- Bearing at the end of a lift arm under a floor scrubber. Two stand on each pin, one in each side wall of the arm.
- The arm's wall is 3.04 mm steel with a reamed 14 mm hole. The arm is 80 mm wide outside, and the fork round it 85 mm inside.
- The steel pin is 9.9 mm, pushed in from one side through the fork and both bushes.
- The arm is slid into the fork with its bushes already in place, by feel.
- Load: 1,000 N radial if the brush deck catches on a sill; far less in work. Slow swings of some 35° in all.
- Dirty water; no greasing.
- 3,200 a year.

Wet and never greased, the joint wants a plastic that slides dry and hardly swells, so it is acetal. The bush is turned from rod in one go, with no mould to pay for.

The shank is 14.08 mm, a light press in the hole. The thin wall is the tightest spot: 1,000 N over 14 × 3.04 mm is 23 MPa, which acetal bears for a short knock. The shank runs 6 mm deep to give the pin more length. The bore is turned to 10.1 mm, 0.2 over the pin. In the arm's wall the press closes it by about the shank's 0.08 mm, which leaves the pin some 0.12 mm of play, still enough to turn freely.

The fork leaves 2.5 mm on each side of the arm. A 2.2 mm flange fills it but for 0.3 mm, and keeps steel off steel. With so little play the arm would catch on the fork's edge, so the flange is coned over its outer 1.6 mm. The bore is chamfered too, and leads the pin in.

The part in CadQuery (millimetres):

```python
"""Arm bush. Its flange is coned to lead the arm into its fork, and its bore to lead the pin."""

import cadquery as cq

PIN_D = 10
BUSH_D = 14
BUSH_FLANGE = 2.2
LEAD_IN = 1.6

r, b = BUSH_D / 2 + 0.04, PIN_D / 2 + 0.05

result = (
    cq.Workplane("XZ")
    .polyline([
        (b + 0.6, -6),
        (r - 0.4, -6),
        (r, -5.6),
        (r, 0),
        (11, 0),
        (11, BUSH_FLANGE - LEAD_IN),
        (11 - 2 * LEAD_IN, BUSH_FLANGE),
        (b + 1, BUSH_FLANGE),
        (b, BUSH_FLANGE - 1),
        (b, -5.4),
    ])
    .close()
    .revolve(360, (0, 0, 0), (0, 1, 0))
)
```
